- Covers the position encoder at the back of a servo motor and carries its cable receptacle. It comes off for service.
- Datum: shaft axis, and the rear bracket's sealing face at z = 0, positive rearward; y points up.
- Sealing face: 90 mm square with its corners cut off, 13 mm along each side, and with an upward arm 39.5 wide to y = 58.5. Its recess is 78 across. A soft gasket between must end up 1.3 thick.
- Screws: four M4 into the bracket, on a 48 mm radius at 45, 135, 225 and 315°.
- Inside: a base 71.4 across to z = 3, with a tab 24 wide up to y = 45; a board 67 across; plug and wires to z = 37.
- Receptacle: faces up at z = 20.3. Flange 38.1 square, four M3 screws 29.36 apart, rear barrel 28.6, reaching 11 inward.
- IP65, coolant spray. 12,000 a year.

A thin, closed shape at this volume suits pressure die casting in A380, painted outside.

- A round cover of 78 mm with 3 mm walls surrounds the encoder. A tower 39.4 wide rises from it to y = 58.5 for the receptacle. The base's tab stands in the tower, so the housing seats one way only.
- The walls are drafted, so the core leaves from the open end.
- The foot is 4 mm thick and eight-sided, like the sealing face. Four pads 1.3 high round the screws stop on the bracket and fix the gasket's squeeze, however hard the screws are turned.
- Two ribs inside the tower take the M3 threads, 7 mm deep; 3 mm walls alone could not.
- The tower's top is cast up to 1 mm high and gated there. Milling removes the gate and leaves a flat seat, with a 29.2 mm opening for the barrel.

The part in build123d (millimetres):

```python
"""Encoder housing.

Here z is measured from the motor's mounting face: the brief's z = 0 lies at 137.7, and the foot starts at 139.
"""

import functools
import math
from build123d import *

BODY_L = 178
STOP_D = 7.5
TAP_DRILL = {3: 2.5, 4: 3.3, 5: 4.2, 8: 6.8}
CLEARANCE = {3: 3.4, 4: 4.5, 5: 5.5}
MOUTH = 0.3  # countersink at a hole's mouth
POINT = math.tan(math.radians(20))  # height of a 140 degree drill point for each mm of radius
ENCODER_AT = 139
FOAM_GAP = 1.3
COVER_D, COVER_WALL, COVER_DRAFT, TOWER_W, TOWER_TOP = 78, 3, 1, 39.4, 58.5
FOOT_HALF, FOOT_CORNER, FOOT_T = 45, 32, 4  # an eight-sided foot
COVER_SCREW_R = 48
COVER_SCREW_ANGLES = (45, 135, 225, 315)
TOWER_ROOF = 3  # as milled
SIGNAL_AT, SIGNAL_SHELL = 158, (31.75, 38.1, 29.36, 28.6)  # shell 20, 1 1/4-18 UNEF
BARREL_PLAY = 0.6
TOWER_OPENING = SIGNAL_SHELL[3] + BARREL_PLAY
SHELL_HOLE = (7, 8.5)  # depth of thread and of drill


def polar(radius, degrees):
    return radius * math.cos(math.radians(degrees)), radius * math.sin(math.radians(degrees))


def circle_of(radius, angles):
    return [polar(radius, a) for a in angles]


def square_of(side):
    return [(sx * side / 2, sy * side / 2) for sx, sy in ((1, 1), (-1, 1), (-1, -1), (1, -1))]


def outline(points, plane=Plane.XY):
    """A closed outline; a third number rounds that corner."""
    if sum(a[0] * b[1] - b[0] * a[1] for a, b in zip(points, points[1:] + points[:1])) < 0:
        points = points[::-1]
    with BuildSketch(plane) as sketch:
        Polygon(*[p[:2] for p in points], align=None)
        for x, y, radius in (p for p in points if len(p) == 3):
            fillet(sketch.vertices().sort_by_distance((x, y, 0))[0], radius)
    return sketch.sketch


def section(points):
    """Half a section of a round piece, from (radius, z) points."""
    return outline(points, Plane.XZ)


def level(z, down=False):
    """A sketch plane across the axis; one that looks down keeps y and mirrors x."""
    return Plane((0, 0, z), x_dir=(-1, 0, 0), z_dir=(0, 0, -1)) if down else Plane.XY.offset(z)


def mouths(points, z, front=False):
    """Places for holes that are drilled from behind, or from the front."""
    return [Location((x, y, z), (180 if front else 0, 0, 0)) for x, y in points]


def edges_at(part, z):
    return [edge for edge in part.edges() if all(abs((edge @ t).Z - z) < 0.001 for t in (0, 0.5, 1))]


def tapped_hole(d, thread, drilled):
    r, core = d / 2, TAP_DRILL[d] / 2
    with BuildPart() as hole:
        revolve(section([(0, 0), (r + MOUTH, 0), (r, -MOUTH), (r, -thread), (core, -thread), (core, -drilled), (0, -drilled - core * POINT)]), Axis.Z)
    return hole.part


def boss(d, height, draft):
    """A drafted boss that stands on z = 0 and is d across at its top."""
    with BuildPart() as cone:
        Cone(d / 2 + height * math.tan(math.radians(draft)), d / 2, height, align=(Align.CENTER, Align.CENTER, Align.MIN))
    return cone.part


def keyhole(plane, inset, ribs=False):
    """The encoder housing's round cover and its tower, outside or inside."""
    half, top = TOWER_W / 2 - inset, TOWER_TOP + (COVER_WALL - TOWER_ROOF if ribs else 1) - inset
    rib, under = SIGNAL_SHELL[2] / 2 - inset, TOWER_TOP - SHELL_HOLE[1] + 1.5 - inset
    right = [(half, 0), (half, under, 2), (rib, under, 1), (rib, top, 2)] if ribs else [(half, 0), (half, top, 2.4)]
    with BuildSketch(plane) as sketch:
        Circle(COVER_D / 2 - inset)
        add(outline(right + [(-p[0], *p[1:]) for p in right[::-1]]))
        fillet([v for v in sketch.vertices() if abs(math.hypot(v.X, v.Y) - COVER_D / 2 + inset) < 0.01 and abs(abs(v.X) - half) < 0.01], 1.5)
    return sketch.sketch


@functools.cache
def encoder_housing_casting():
    with BuildPart() as casting:
        extrude(keyhole(level(ENCODER_AT), 0), amount=BODY_L - ENCODER_AT, taper=COVER_DRAFT)
        fillet(casting.faces().sort_by(Axis.Z)[-1].edges(), 1.5)
        with BuildSketch(level(ENCODER_AT)) as foot:
            Rectangle(2 * FOOT_HALF, 2 * FOOT_HALF)
            chamfer(foot.vertices(), FOOT_HALF - FOOT_CORNER)
            fillet(foot.vertices(), 3)
        extrude(amount=FOOT_T, taper=3)
        with Locations(mouths(circle_of(COVER_SCREW_R, COVER_SCREW_ANGLES), ENCODER_AT, front=True)):
            add(boss(STOP_D, FOAM_GAP, 10))
        # two ribs in the tower take the receptacle's screws
        loft([keyhole(level(ENCODER_AT), COVER_WALL, ribs=True), keyhole(level(BODY_L - COVER_WALL), COVER_WALL + 1, ribs=True)], ruled=True, mode=Mode.SUBTRACT)
        fillet(edges_at(casting, BODY_L - COVER_WALL), 0.8)
        fillet([e for e in edges_at(casting, ENCODER_AT + FOOT_T) if e.geom_type == GeomType.CIRCLE and e.radius > TOWER_W / 2], 0.8)
    return casting.part


top = Plane((0, TOWER_TOP, SIGNAL_AT), x_dir=(0, 0, 1), z_dir=(0, 1, 0))
with BuildPart() as housing:
    add(encoder_housing_casting())
    split(bisect_by=top, keep=Keep.BOTTOM)
    with BuildSketch(top):
        Circle(TOWER_OPENING / 2)
    extrude(amount=-11, mode=Mode.SUBTRACT)
    with Locations([top * Location(p) for p in square_of(SIGNAL_SHELL[2])]):
        add(tapped_hole(3, *SHELL_HOLE), mode=Mode.SUBTRACT)
    with Locations(mouths(circle_of(COVER_SCREW_R, COVER_SCREW_ANGLES), ENCODER_AT + FOOT_T)):
        Hole(CLEARANCE[4] / 2, FOOT_T + FOAM_GAP)

result = housing.part
```
